We need the piece that holds a carton gripper at a distance from a robot's tool face. Heights start at that face.

The tool face has a 31.5 mm recess, 6 mm deep, four M6 threads on a 50 mm circle at 45°, and a 6 mm dowel hole, 7 mm deep, on the same circle at 180°. The threads are usable for 9 mm.

The gripper's frame is a 4.76 mm plate, whose near side lies at 76.84 mm. It has a 63 mm hole in the middle and four 5.5 mm holes on an 82 mm circle at 45°. Its M5 x 12 screws come from the far side. The gripper goes on last, so the tool face's screws are tightened before it.

Gripper and carton weigh 10 kg, and load the tool face with up to 30 N m when tilted. Every gram counts against the carton. 1,500 a year.

This is a deep cup, turned from 6061-T6 bar, drilled on the mill and anodised.

Its floor sits on the tool face. A 31.42 mm spigot, 4 mm long, centres it in the recess, and a pressed-in 6 mm dowel sets the angle. The floor is 9 mm thick, so M6 x 16 screws reach 7 mm into the 9 mm threads.

The screws set the width. Their 10 mm heads on a 50 mm circle need 60 mm, so the bore is 63 mm and a key reaches them from the open end. A 3 mm wall makes the body 69 mm across. Stress doesn't ask for more: 30,000 / 9,840 mm³ = 3 MPa. A solid bar would only take weight from the carton.

At the open end a 94 mm flange meets the gripper's plate. It is 9 mm thick, and the M5 x 12 screws hold in it for 7 mm. The floor has a 20 mm opening in the middle.

The model, in build123d:

```python
"""Gripper stem."""

import math
from build123d import *

WRIST_LENGTH = 115.7
TOOL_LENGTH = 92.2
METRIC = {2: (0.4, 1.6, 2.4, 3.8, 1.5, 4), 2.5: (0.45, 2.05, 2.7, 4.5, 2, 5), 3: (0.5, 2.5, 3.4, 5.5, 2.5, 5.5), 4: (0.7, 3.3, 4.5, 7, 3, 7),
          5: (0.8, 4.2, 5.5, 8.5, 4, 8), 6: (1, 5, 6.6, 10, 5, 10), 8: (1.25, 6.8, 8.5, 13, 6, 13)}
PITCH, TAP_DRILL, CLEAR, HEAD, KEY, FLATS = ({d: row[k] for d, row in METRIC.items()} for k in range(6))
LEAD_IN = 0.5
SLIP = 0.08
DOWEL_FIT = 0.03
WALL = 3.5
BEARING_WIDTH = 7
REAR_WALL = 8.5
SLEEVE_WALL = 4
SHIM = 0.5
STOP_LEDGE = 1
SEAL_PLATE = 5
TUBE_BEARING_FLANGE = 0.8
BOARD = 1.6
COVER = 2.28
PIN_HEAD = 2
STAR_LIFT = 3
STAR_THICK = 1.52
THRUST_WASHER = 0.91
PUSH_ROD = 8.6
DISC_LIFT = 3
MAGNET_THICK = 5
READER_GAP = 0.8
READER_HEIGHT = 4.5
HUB_HEIGHT = 5.5
HUB_LEDGE = 0.8
PLUG_HEIGHT = 10
MOTOR_PLUG, POWER_PLUG = (3, 3.5, 5.5, PLUG_HEIGHT), (2, 4.2, 6.5, PLUG_HEIGHT)  # pins, pitch, depth, height
HEAVY_MOTOR_PLUG, HEAVY_POWER_PLUG = (3, 5.7, 6.5, PLUG_HEIGHT), (2, 5.7, 6.5, PLUG_HEIGHT)


class Barrel:
    """A T-shaped casting. Its axis is z, from the face of the output coupling toward the cap; the side port looks along x."""

    def __init__(self, **sizes):
        self.__dict__.update(sizes)
        self.r = self.d / 2
        self.seam_plane = Plane((0, 0, self.seam - self.r * math.tan(math.radians(self.slant)))).rotated((0, -self.slant, 0))
        self.port = Pos(self.port_x, 0, self.port_z) * Rot(0, 90, 0)
        step = 360 / (self.screws + 2)
        self.screw_angles = [side * step * (k + 1) for side in (1, -1) for k in range(self.screws // 2)]
        self.align_seat = self.port_bore / 2 - 2 + self.align_length


class Module(Barrel):
    """One size of joint module, with the levels of its parts stacked up from the output face."""

    def __init__(self, **sizes):
        super().__init__(**sizes)
        self.twist = math.degrees(self.key_travel / (self.circle / 2))
        self.front_bearing_z = self.hub_z - BEARING_WIDTH - 1
        self.wave_z = self.front_bearing_z - SHIM - self.wave["high"]
        self.wave_d = self.bearing[1] - 2 * STOP_LEDGE - 0.4
        self.ring_z = self.hub_z + self.spline_width
        self.key_z = (self.front_bearing_z + BEARING_WIDTH + self.ring_z) / 2
        self.generator_d = self.bearing[0] + 2
        self.pilot_d = self.pitch_d + 5
        self.seat_z = self.ring_z + self.ring_width + self.brim
        self.stack_z = self.seat_z + SEAL_PLATE + 1 + self.coil
        self.rear_z = self.stack_z + self.stack + self.coil + 1
        self.deck_z = self.rear_z + REAR_WALL
        self.board_z = self.deck_z + self.post_height
        self.parts_z = self.board_z + BOARD
        self.rod_z = round(self.parts_z - PUSH_ROD, 2)  # one solenoid serves all sizes: its rod ends here, and the pin is seated and sized to meet it
        self.pin_z = min(self.deck_z, self.rod_z - PIN_HEAD)
        self.star_z = self.pin_z + STAR_LIFT
        self.clutch_z = self.star_z - THRUST_WASHER
        self.springs_z = self.star_z + STAR_THICK + THRUST_WASHER + self.clutch["high"]
        self.clip_z = self.springs_z + self.clutch["high"] + THRUST_WASHER
        self.disc_z = self.parts_z + DISC_LIFT
        self.shaft_end = self.disc_z + HUB_HEIGHT - HUB_LEDGE
        self.cover_z = self.parts_z + self.standoffs[0]
        self.magnet_z = self.cover_z - READER_HEIGHT - READER_GAP - MAGNET_THICK
        self.tube_end = self.cover_z + COVER + TUBE_BEARING_FLANGE + LEAD_IN
        self.cap_z = self.cover_z + COVER + self.standoffs[1]
        self.sleeve_r = self.stator_d / 2 + SLEEVE_WALL
        self.pin_r = self.sleeve_r + 2
        self.board_r = self.post_r + 4.5
        self.hub_d = self.tail_d + 7
        self.disc_r = self.hub_d / 2 + 6
        self.riser_x = self.board_r - 3.5  # where the wires pass the board
        self.plug_r = self.riser_x - 2 * self.arch
        self.reader_r = self.tube_bearing[1] / 2 + 4.5
        self.sensor_plug_r = self.board_r - 10
        self.deck_r = self.pin_r - 0.5  # the star turns over this face
        self.face_r = self.r - WALL - 1  # posts and lugs are faced out to here
        self.window_x = self.bearing[1] / 2 + 3
        self.motor_plug, self.power_plug = (HEAVY_MOTOR_PLUG, HEAVY_POWER_PLUG) if self.heavy else (MOTOR_PLUG, POWER_PLUG)

    def connector(self, use):
        return f"{'heavy ' * (self.heavy and use in ('motor', 'power'))}{use} connector".capitalize()


SMALL = Module(
    name="Small", d=90, rim=3, barrel_z=9, seam=108, slant=18, blend=7, top=124, tilt=3, edge=6, lean=3.5, dome=3.5,
    port_d=88, port_z=WRIST_LENGTH - 54, port_x=54, post_r=35,
    port_bore=70, port_flange=11, circle=79, screws=8, screw=3, screw_length=10, thread=7.5, keyhole=6.8, key_travel=7, align_length=8,
    gear=17, gear_d=80, gear_circle=74, gear_screw=3, gear_screw_length=25, ring_width=16.5, race_d=63, brim=3, bulkhead=11,
    hub_z=7, pitch_d=43, spline_d=60, spline_width=6.5, spline_circle=54, spline_screws=12, spline_screw_length=20,
    stator_d=50, stack=14, coil=4, air_d=35, rotor_bore=26, motor_wire=1.4, window=16, arch=5.6, post_height=9, standoffs=(20, 8),
    bearing=(20, 32), seal=(24, 32), tail_d=17, clip=(1, 16.2), tab=0.7, shaft_bore=14, key_length=6, tube_d=12.7, tube_bore=8.5, tube_bearing=(12, 18),
    wave=dict(bore=24, thick=0.5, waves=3, high=1.6, free=2.7, newtons=100), clutch=dict(thick=0.6, high=0.85, free=1.35, newtons=290),
    motor="0.42 N m, 48 V, 4.4 A, 3800 rpm", amps=4.4, peak_amps=7, heavy=False, rated=34, peak=56, speed=180,
    grams=dict(flexspline=55, spline=65, generator=42, outer=215, inner=195, stack=83, windings=29, rotor=49, bearing=18))
TOOL_HEIGHT = TOOL_LENGTH - SMALL.port_z
TOOL_CIRCLE = 50
TOOL_SCREW = 6
TOOL_RECESS = 31.5
TOOL_DOWEL = 6
TRAY_BOTTOM = 140
TRAY_THICK = 1.9
STEM_D, STEM_BORE, STEM_FLOOR, STEM_FLANGE_D, STEM_FLANGE, STEM_CIRCLE = 69, 63, 9, 94, 9, 82
BRIDGE_THICK = 4.76
RAIL_HEIGHT = 26
RAIL_Z = TRAY_BOTTOM - TRAY_THICK - RAIL_HEIGHT
STEM_LENGTH = RAIL_Z - BRIDGE_THICK - TOOL_HEIGHT


def chamfered(points):
    """The corners of an outline; a third number on a corner is its chamfer."""
    out = []
    for k, (r, z, *size) in enumerate(points):
        for other in (points[k - 1], points[(k + 1) % len(points)]) if size else ():
            share = size[0] / math.dist((r, z), other[:2])
            out.append((r + (other[0] - r) * share, z + (other[1] - z) * share))
        out += [] if size else [(r, z)]
    return out


def half_section(points):
    """The sketch of a round piece, from its corners (radius, height)."""
    with BuildSketch(Plane.XZ) as sketch:
        with BuildLine():
            Polyline(*chamfered(points), close=True)
        make_face()
    return sketch.sketch


def stem_profile():
    spigot, neck = (TOOL_RECESS - SLIP) / 2, STEM_LENGTH - STEM_FLANGE
    return [(10, -4), (spigot, -4, LEAD_IN), (spigot, 0), (STEM_D / 2, 0, 1), (STEM_D / 2, neck, 1.5), (STEM_FLANGE_D / 2, neck, LEAD_IN), (STEM_FLANGE_D / 2, STEM_LENGTH, LEAD_IN),
            (STEM_BORE / 2, STEM_LENGTH, LEAD_IN), (STEM_BORE / 2, STEM_FLOOR), (10, STEM_FLOOR)]


def way(frame, x=0, y=0, z=1):
    return [round(v, 7) for v in ((frame * Pos(x, y, z)).position - frame.position).normalized()]


def step(names, frame, travel):
    """A step of assembly along the frame's z; with a negative travel it comes from below."""
    return {"put": [names] if isinstance(names, str) else names, "from": way(frame, z=math.copysign(1, travel)), "travel": abs(travel)}


with BuildPart() as stem:
    revolve(half_section(stem_profile()), Axis.Z)
    with PolarLocations(TOOL_CIRCLE / 2, 4, start_angle=45):
        Hole(CLEAR[TOOL_SCREW] / 2)
    with Locations((-TOOL_CIRCLE / 2, 0)):
        Hole((TOOL_DOWEL - DOWEL_FIT) / 2)
    with PolarLocations(STEM_CIRCLE / 2, 4, start_angle=45):
        Hole(2.5)

result = stem.part
```
